If a dust bag leaks or tears, something must still keep dust out of the suction motor beneath it. This filter lies on the floor of the bag chamber, over a grille of slots that all lie within 43 mm of the motor's axis. Four ribs, each 60 mm long and 6 mm high, stand square round that axis with their inner faces 50 mm from it. At the four open corners between them, 70 mm from the axis, screw heads 5.5 mm wide and 2.4 mm high stand on the floor. The soft bag hangs with its underside 8 mm above the floor and may sag. The motor draws 850 W and pulls hard on whatever covers the grille. Owners should be able to lift the filter out, rinse it and put it back either way up. Station output is 60,000 a year, with one filter in each.

Open-cell foam catches coarse dust through its whole depth, can be rinsed, and is simply cut from sheet on a steel-rule die. Wet foam would feed water into the mains motor below, so the manual must tell owners to let it dry right through before they put it back.

The piece is a square of 99 mm, 0.5 mm clear of the ribs on each side. They keep it in place without clips, so it lifts straight out. It covers the grille with more than 6 mm to spare at the sides, so air can't easily slip round the edge, and the motor's pull presses it flat on the floor.

At 8 mm it just fills the height under the bag. It stands 2 mm above the ribs, so fingers can take hold of it and a sagging bag rests on foam. The bag is thus kept off the slots, where it would choke the motor.

Both faces are alike, and it fits in any of its four directions. The corners, which the ribs leave free, are rounded to 18 mm and so clear the screw heads by 4.7 mm. Left square, they would lie on the heads and let air in under the edge.

The part in OpenSCAD (millimetres):

```openscad
// Motor filter.

$fn = 96;

width = 99;
corner_r = 18;
thickness = 8;

module tile(w, h, r) {
    offset(r = r)
        square([w - 2 * r, h - 2 * r], center = true);
}

module motor_filter() {
    linear_extrude(height = thickness)
        tile(width, width, corner_r);
}

motor_filter();
```
